The foot of a six-axis arm, on a floor-track plate. Datum: plate top, main axis, x forward. Plate: M16 threads in pairs 35 mm apart at radius 280 (0°) and 250 (±114°); 12 mm dowels at radius 226 (±114°). Slewing reducer: 210 mm carrier at z 122, twelve M12 threads on 170 mm, reached from below. Cable sleeve: 110 mm flange at z 112, three M4 on 100 mm, 80 mm throat. Connector plate, 288 × 164, at x −342, centre z 95: M5 at ±60/±74 and ±135/±55. Button lid, 112 square, at (−277, −74), z 180: M5 at ±36/±49.5. Floor lid, 290 mm, at z 10: eight M5 on 272. Stop slider: ±26 mm at x −172, z 122, on two M8 shoulder screws at (−194.5, ±11); M8 buffers at y ±95, z 136. On the floor inside: cable clamp, M4 at (−244, −40) and (−244, −80), z 20; earth screw, M5 at (−258, −103), z 21.5. Zero notch of the main axis: in the deck, x −12, y 150 to 180. Over 1 m of loose cable coils inside. Tipping 7.7 kNm, slewing 2,800 Nm, hosing. 1,500 yearly.

A hollow, stiff body with this many seats is a casting, and 1,500 a year pays for the pattern. I choose ductile iron, sand-cast upright over one core, which leaves one connected room for the coiled cable.

Only three feet touch the plate, so the base can't rock; the skirt stays 8 mm above it. Tipping backward about the rear feet, 7.7 kNm over about 0.38 m lifts the front foot with 20 kN, or 10 kN per M16 bolt. The feet are 42 mm high and carry two ribs each up to the deck.

Under the reducer the deck is 24 mm thick, spot-faced to 22 mm for the screw heads. Reducer pilot and sleeve seat are bored from the same side, so that the sleeve runs true. Box walls are about 10 to 14 mm.

Two cast abutments take the buffers' blow directly. Milling from three sides reaches every seat, and a jig places the holes. Paint keeps the hosed iron from rusting, except on the slider's track, which is rubbed bare and needs grease. Its seat is milled forward to x −136, so that it drains onto the deck, 4 mm lower, even where the cast edge, drawn at x −143.5, comes out 2 mm too far forward. Ended 10 mm sooner, it would be a closed pan nearly 2 mm deep, where hose water stands over two threads that run through into the cable room.

CAD program (build123d, mm):

```python
"""Base."""

import math
from functools import cache
from typing import NamedTuple
from build123d import *

WAYS = {"+X": (1, 0, 0), "-X": (-1, 0, 0), "+Y": (0, 1, 0), "-Y": (0, -1, 0), "+Z": (0, 0, 1), "-Z": (0, 0, -1)}
PITCH = {3: 0.5, 4: 0.7, 5: 0.8, 6: 1, 8: 1.25, 10: 1.5, 12: 1.75, 14: 1.5, 16: 2, 25: 1.5, 32: 1.5}
CENTRE = [(0, 0)]


def polar(radius, angle, centre=(0, 0)):
    return centre[0] + radius * math.cos(math.radians(angle)), centre[1] + radius * math.sin(math.radians(angle))


def bolt_circle(d, count, start=0, centre=(0, 0)):
    return [polar(d / 2, start + 360 * k / count, centre) for k in range(count)]


def grid(width, height, centre=(0, 0)):
    return [(centre[0] + u * width / 2, centre[1] + v * height / 2) for u, v in ((1, 1), (-1, 1), (-1, -1), (1, -1))]


def around(centre, spots):
    return [(centre[0] + u, centre[1] + v) for u, v in spots]


def point(face, at, spot=(0, 0)):
    """A point at a height along the face's axis; spot gives the other two coordinates, in the order x, y, z."""
    k = "XYZ".index(face[-1])
    return Vector(*spot[:k], at, *spot[k:])


def seat(face, at, spot=(0, 0)):
    """The place of a piece whose z axis points the way of the face."""
    return Plane(point(face, at, spot), x_dir=(0, 1, 0) if face[1] == "X" else (1, 0, 0), z_dir=WAYS[face]).location


def rounded(corners, radius=0):
    """An outline is a belt round circles (u, v, r), anticlockwise, r negative in a hollow. This gives it from corners (u, v) or (u, v, r)."""
    circles = []
    for before, here, after in zip(corners[-1:] + corners[:-1], corners, corners[1:] + corners[:1]):
        r, corner = here[2] if len(here) > 2 else radius, Vector(here[:2])
        a, b = (Vector(before[:2]) - corner).normalized(), (Vector(after[:2]) - corner).normalized()
        centre = corner + (a + b) * (r / abs(a.cross(b).Z) if r else 0)
        circles.append((centre.X, centre.Y, math.copysign(r, b.cross(a).Z)))
    return circles


def oblong(width, height, radius, centre=(0, 0)):
    return rounded(grid(width, height, centre), radius)


def belt(circles):
    """For each circle of an outline: where the belt meets it, the middle of its arc, and where it leaves."""
    normals = [math.degrees(math.atan2(b[1] - a[1], b[0] - a[0]) - math.acos((a[2] - b[2]) / math.dist(a[:2], b[:2]))) for a, b in zip(circles, circles[1:] + circles[:1])]
    arcs = []
    for (u, v, r), start, end in zip(circles, normals[-1:] + normals[:-1], normals):
        sweep = (end - start) % 360 if r > 0 else -((start - end) % 360)
        arcs.append([polar(r, start + sweep * share, (u, v)) for share in (0, 0.5, 1)])
    return arcs


class Holes(NamedTuple):
    """Like holes in one face. kind: drill (through), blind, tap (blind), nut (tapped through), sunk (for a countersunk screw), ream, fit (a bored seat) or room (milled)."""
    face: str
    at: float
    spots: list
    d: float
    depth: float
    kind: str = "drill"
    fine: float = 0
    cone: float = 140

    @property
    def pitch(self):
        return self.fine or PITCH[self.d]

    @property
    def drill_d(self):
        return self.d - self.pitch if self.kind in ("tap", "nut") else self.d + {"ream": -0.2, "sunk": 0.5}.get(self.kind, 0)

    @property
    def drill_depth(self):
        return self.depth + (3 * self.pitch if self.kind == "tap" else self.kind == "ream")

    def places(self, lift=0):
        return [seat(self.face, self.at, spot) * Pos(0, 0, lift) for spot in self.spots]


class Pocket(NamedTuple):
    face: str
    at: float
    circles: list
    depth: float


class Groove(NamedTuple):
    """The groove in a spigot along z for an O-ring, which the bore squeezes by a fifth."""
    bore: float
    cord: float
    at: float

    @property
    def floor(self):
        return round(self.bore - 1.6 * self.cord, 1)

    @property
    def width(self):
        return 1.4 * self.cord

    @property
    def ring(self):
        return math.floor(self.floor), self.cord


class Neck(NamedTuple):
    """The relief behind a spline, into which the hob runs out."""
    bore: float
    floor: float
    width: float
    at: float


class Reducer(NamedTuple):
    """A cycloidal reducer: the seat of its flange on z = 0, its spigot below, the face of its carrier at z = high."""
    spigot: float
    deep: float
    flange: float
    thick: float
    carrier: float
    high: float
    bore: float
    case_screws: tuple  # thread, circle, count
    carrier_screws: tuple
    ratio: float

    def case_spots(self, centre=(0, 0)):
        return bolt_circle(*self.case_screws[1:], 0, centre)

    def carrier_spots(self, centre=(0, 0)):
        return bolt_circle(*self.carrier_screws[1:], 0, centre)


def mark(face, at, start, end, depth=1.5):
    """A calibration notch. An axis is at zero when a 2 mm blade lies in the notches of both its links."""
    return Pocket(face, at, [(*start, 1), (*end, 1)], depth)


DRAFT = 1.5
BASE_GAP, BASE_DECK, BASE_CROWN = 8, 118, 127
BASE_SKIRT = rounded([(0, BASE_GAP), (216, BASE_GAP), (203, 98, 30), (191, BASE_DECK, 6), (124, BASE_DECK, 4), (120, BASE_CROWN, 3), (0, BASE_CROWN)])
RATING_PAD, RATING_PAD_FROM, RATING_PAD_SPAN = rounded([(210, BASE_GAP), (218, BASE_GAP), (207, 83), (200, 85)]), -95, 36
FOOT_HIGH, FOOT_WIDE, FOOT_RIB = 42, 116, 14
FEET = {0: 280, 114: 250, -114: 250}  # direction: radius of its bolts
FOOT_TOE = 30
DECK_LUG_AT, DECK_LUGS, DECK_LUG_TOP = 162, (34, 57, 80), 132
DECK_LUG = oblong(44, 38, 6, (DECK_LUG_AT, 0))
BOX_BACK, BOX_FRONT, BOX_HALF, BOX_TOP, BOX_BRIDGE = -342, -205, 148, 182, 110
BARREL_R = 150
BARREL_FOOT = 168
REDUCER_1 = Reducer(248, 68, 296, 16, 210, 46, 90, (10, 272, 18), (12, 170, 12), 45)
CLAMP = (44, 16, 30)
MAIN_CLAMP = (52, 16, 35)
CLAMP_EDGE = 6
BUFFER_HIGH = 15
EARTH_BOSS = (8, 3)


def clamp_spots(centre, across=0, size=CLAMP):
    return bolt_circle(size[0] - 2 * CLAMP_EDGE, 2, across, centre)


BASE_FLOOR, BASE_CEILING, BOX_ROOM, BOX_ROOF, BASE_MOUTH = 20, 98, BOX_HALF - 10, BOX_TOP - 10, 125
BASE_ROOM = rounded([(0, 0), (BASE_MOUTH, 0), (BASE_MOUTH, BASE_FLOOR, 3), (202, BASE_FLOOR, 18), (192, 92, 20), (184, 105, 6), (112, 105, 4), (106, BASE_CEILING, 4), (0, BASE_CEILING)])
BOX_MIDDLE = (0, 95)
BACK_WINDOW, BACK_WALL = oblong(252, 130, 8, BOX_MIDDLE), 14
CARRIER_1_FACE = BARREL_FOOT - REDUCER_1.high
FOOT_SPOTS = [polar(17.5, angle + side, polar(radius, angle)) for angle, radius in FEET.items() for side in (90, -90)]
FOOT_SEATS = [Pocket("+Z", FOOT_HIGH + 1, [(*spot, 16.5) for spot in FOOT_SPOTS[k:k + 2]], 3) for k in (0, 2, 4)]
FOOT_HOLES = Holes("+Z", FOOT_HIGH - 2, FOOT_SPOTS, 17.5, FOOT_HIGH - 2)
FOOT_DOWELS = Holes("-Z", 0, [polar(radius - 24, angle) for angle, radius in FEET.items() if angle], 12, FOOT_HIGH, "ream")
BASE_PILOT = Holes("+Z", BASE_CROWN, CENTRE, REDUCER_1.carrier, BASE_CROWN - CARRIER_1_FACE, "fit")
SLEEVE_SEAT = Holes("+Z", CARRIER_1_FACE, CENTRE, 110, 10, "fit")  # cut with the reducer's pilot, it centres the cable sleeve
BASE_THROAT = Holes("+Z", CARRIER_1_FACE - 10, CENTRE, 80, 15, "room")
SLEEVE_TAPS = Holes("+Z", BASE_THROAT.at, bolt_circle(100, 3), 4, BASE_THROAT.at - BASE_CEILING, "nut")
CARRIER_1_SEATS = Holes("-Z", BASE_CEILING - 1, REDUCER_1.carrier_spots(), 20, 3, "room")
CARRIER_1_HOLES = Holes("+Z", CARRIER_1_FACE, REDUCER_1.carrier_spots(), 13.5, CARRIER_1_FACE - BASE_CEILING)
BOTTOM_SEAT = Holes("-Z", BASE_GAP - 1, CENTRE, 292, 3, "room")
BOTTOM_TAPS = Holes("-Z", BASE_GAP + 2, bolt_circle(272, 8, 22.5), 5, BASE_FLOOR - BASE_GAP - 2, "nut")
BACK_TAPS = Holes("-X", BOX_BACK, grid(120, 148, BOX_MIDDLE) + grid(270, 110, BOX_MIDDLE), 5, 8, "tap")
TOP_AT, TOP_OPENING, TOP_SCREWS = (-277, -74), (86, 86, 7), grid(72, 99)
TOP_SEAT = Pocket("+Z", BOX_TOP + 1.5, oblong(114, 114, 11, TOP_AT), 3.5)
TOP_WINDOW = Pocket("+Z", BOX_TOP - 2, oblong(*TOP_OPENING, TOP_AT), 9)
TOP_TAPS = Holes("+Z", TOP_WINDOW.at, around(TOP_AT, TOP_SCREWS), 5, 8, "nut")
STOP_AT = 172
SLIDER_TRAVEL = 26
SLIDER_FLOOR = BASE_DECK + 4
SLIDER = (28, 108, 26)
SLIDER_FOOT = (17, 108, 12)
SLIDER_PIN = 10
SLIDER_FOOT_X, ABUTMENT_Y, ABUTMENT_TOP = -(SLIDER[0] + SLIDER_FOOT[0]) / 2, SLIDER[1] / 2 + SLIDER_TRAVEL + BUFFER_HIGH, 151
ABUTMENTS = [oblong(40, 36, 9, (-STOP_AT, side * (ABUTMENT_Y + 11))) for side in (1, -1)]
SLIDER_SEAT = Pocket("+Z", SLIDER_FLOOR + 3, oblong(68, 2 * ABUTMENT_Y, 10.5, (-STOP_AT + 2, 0)), 3)  # runs out over the bridge's front edge, so that water drains onto the deck
ABUTMENT_FACES = [Pocket("+Z", ABUTMENT_TOP + 1, oblong(68, 22, 10.5, (-STOP_AT + 2, side * (ABUTMENT_Y - 11))), ABUTMENT_TOP + 1 - SLIDER_FLOOR) for side in (1, -1)]
BUFFER_TAPS = [Holes(face, side * ABUTMENT_Y, [(-STOP_AT, SLIDER_FLOOR + 14)], 8, 27, "nut") for face, side in (("+Y", -1), ("-Y", 1))]
SLIDER_TAPS = Holes("+Z", SLIDER_FLOOR, bolt_circle(22, 2, 90, (SLIDER_FOOT_X - STOP_AT, 0)), 8, 18, "nut")
SLIDER_SINKS = SLIDER_TAPS._replace(d=SLIDER_PIN, depth=3.6, kind="room")
BASE_CLAMP_AT = (-244, -60)
BASE_CLAMP_TAPS = Holes("-Z", BASE_GAP, clamp_spots(BASE_CLAMP_AT, 90, MAIN_CLAMP), 4, BASE_FLOOR - BASE_GAP, "nut")
BASE_EARTH_SEAT = Holes("+Z", BASE_FLOOR + 4, [(-258, -103)], 18, 2.5, "room")
BASE_EARTH_TAP = Holes("+Z", BASE_FLOOR + 1.5, BASE_EARTH_SEAT.spots, 5, BASE_FLOOR + 1.5 - BASE_GAP, "nut")
ZERO_MARK = Holes("+Y", BARREL_R + 1, [(-12, 178)], 22, 6, "room")
BASE_MARK = mark("+Z", BASE_DECK, *((ZERO_MARK.spots[0][0], y) for y in (150, 180)))


def outline(face, at, circles):
    """The sketch of an outline, at a height along the face's axis and looking its way."""
    if len(circles) == 1:
        return Face(Wire.make_circle(circles[0][2], Plane(seat(face, at, circles[0][:2]))))
    arcs, edges = [[point(face, at, p) for p in arc] for arc in belt(circles)], []
    for arc, following, circle in zip(arcs, arcs[1:] + arcs[:1], circles):
        edges += [Edge.make_three_point_arc(*arc)] if circle[2] else []
        edges.append(Edge.make_line(arc[2], following[0]))
    sketch = Face(Wire(edges))
    return sketch if sketch.normal_at().dot(Vector(WAYS[face])) > 0 else -sketch


def pad(face, start, end, circles, draft=DRAFT, edge=0):
    """A drafted boss, with a radius round its top."""
    with BuildPart() as boss:
        extrude(outline(face, start, circles), abs(end - start), taper=draft)
        if edge:
            fillet(boss.faces().sort_by(Axis((0, 0, 0), WAYS[face]))[-1].edges(), edge)
    return boss.part


def cut(*features):
    """Takes holes, pockets and grooves out of the piece that is being built."""
    for f in features:
        if isinstance(f, (Groove, Neck)):
            revolve(outline("+Y", 0, oblong(f.bore - f.floor, f.width, 0, (f.bore / 2, f.at))), Axis.Z, mode=Mode.SUBTRACT)
            continue
        if isinstance(f, Pocket):
            extrude(outline(f.face, f.at, f.circles), -f.depth, mode=Mode.SUBTRACT)
            continue
        r, lead = (f.drill_d / 2, 1.12 * f.d - f.drill_d / 2) if f.kind == "sunk" else (f.d / 2, 0.5 * (f.kind == "fit"))
        section = [(0, 0), (r + lead, 0), *[(r, -lead)] * bool(lead), (r, -f.depth)]
        if f.kind in ("tap", "ream"):
            section += [(f.drill_d / 2, -f.depth), (f.drill_d / 2, -f.drill_depth)]
        tip = f.drill_d / 2 * math.tan(math.radians(90 - f.cone / 2)) * (f.kind in ("tap", "ream", "blind"))
        hole = Solid.revolve(Face(Wire.make_polygon([(u, 0, z) for u, z in [*section, (0, -f.drill_depth - tip)]])), 360, Axis.Z)
        add([hole.moved(place) for place in f.places()], mode=Mode.SUBTRACT)


def foot(bolts_at):
    toe = bolts_at + FOOT_TOE
    with BuildPart() as part:
        add(pad("+Z", 0, FOOT_HIGH, rounded([(toe, FOOT_WIDE / 2, 18), (170, FOOT_WIDE / 2, 6), (170, -FOOT_WIDE / 2, 6), (toe, -FOOT_WIDE / 2, 18)]), 2, 3))
        for side in (1, -1):
            y = side * (FOOT_WIDE / 2 - FOOT_RIB)
            loft([outline("+Z", z, oblong(end - 160, wide, 4, ((end + 160) / 2, y))) for z, end, wide in ((FOOT_HIGH - 4, toe - 12, FOOT_RIB + 2), (BASE_DECK + 3, 194, FOOT_RIB - 2))])
    return part.part


@cache
def base_skin():
    with BuildPart() as skin:
        revolve(outline("+Y", 0, BASE_SKIRT), Axis.Z)
        revolve(outline("+Y", 0, RATING_PAD).rotate(Axis.Z, RATING_PAD_FROM), Axis.Z, RATING_PAD_SPAN)
        add([foot(radius).rotate(Axis.Z, angle) for angle, radius in FEET.items()])
        add([pad("+Z", BASE_DECK - 2, DECK_LUG_TOP, DECK_LUG, 8, 2).rotate(Axis.Z, side * angle) for angle in DECK_LUGS for side in (1, -1)])
        add(pad("+Z", BASE_GAP, BOX_TOP, rounded([(BOX_FRONT, BOX_HALF + 4), (BOX_BACK - 30, BOX_HALF + 4), (BOX_BACK - 30, -BOX_HALF - 4), (BOX_FRONT, -BOX_HALF - 4)], 16), edge=10))
        add(pad("+Z", BASE_GAP, BASE_DECK + 6, oblong(100, 2 * BOX_BRIDGE, 10, (BOX_FRONT + 15, 0)), edge=4))
        add([pad("+Z", BASE_GAP, ABUTMENT_TOP, abutment, edge=2) for abutment in ABUTMENTS])
        split(bisect_by=Plane.YZ.offset(BOX_BACK))
    return skin.part


@cache
def base_room():
    back, front = BOX_BACK + BACK_WALL, BOX_FRONT - 12
    with BuildPart() as room:
        revolve(outline("+Y", 0, BASE_ROOM), Axis.Z)
        add(pad("+Z", BASE_FLOOR, BOX_ROOF, oblong(front - back, 2 * BOX_ROOM + 4, 8, ((front + back) / 2, 0)), 1, 4))
        add(pad("+Z", BASE_FLOOR, BASE_CEILING + 6, oblong(100, 2 * BOX_BRIDGE - 24, 8, (BOX_FRONT + 10, 0)), 1, 4))
        extrude(outline("+X", BOX_BACK - 5, BACK_WINDOW), BACK_WALL + 10)
        add(pad("+Z", BASE_FLOOR, BASE_FLOOR + EARTH_BOSS[1], [(*BASE_EARTH_TAP.spots[0], EARTH_BOSS[0])], 8), mode=Mode.SUBTRACT)
    return room.part


def lift(z):
    return Pos(0, 0, z)


with BuildPart() as base:
    add(base_skin())
    add(base_room(), mode=Mode.SUBTRACT)
    cut(*FOOT_SEATS, FOOT_HOLES, FOOT_DOWELS, BOTTOM_SEAT, BOTTOM_TAPS, BASE_CLAMP_TAPS, BASE_EARTH_SEAT, BASE_EARTH_TAP)
    cut(BASE_PILOT, SLEEVE_SEAT, BASE_THROAT, SLEEVE_TAPS, CARRIER_1_SEATS, CARRIER_1_HOLES, BASE_MARK)
    cut(SLIDER_SEAT, *ABUTMENT_FACES, *BUFFER_TAPS, SLIDER_SINKS, SLIDER_TAPS)
    cut(BACK_TAPS, TOP_SEAT, TOP_WINDOW, TOP_TAPS)

result = base.part
```
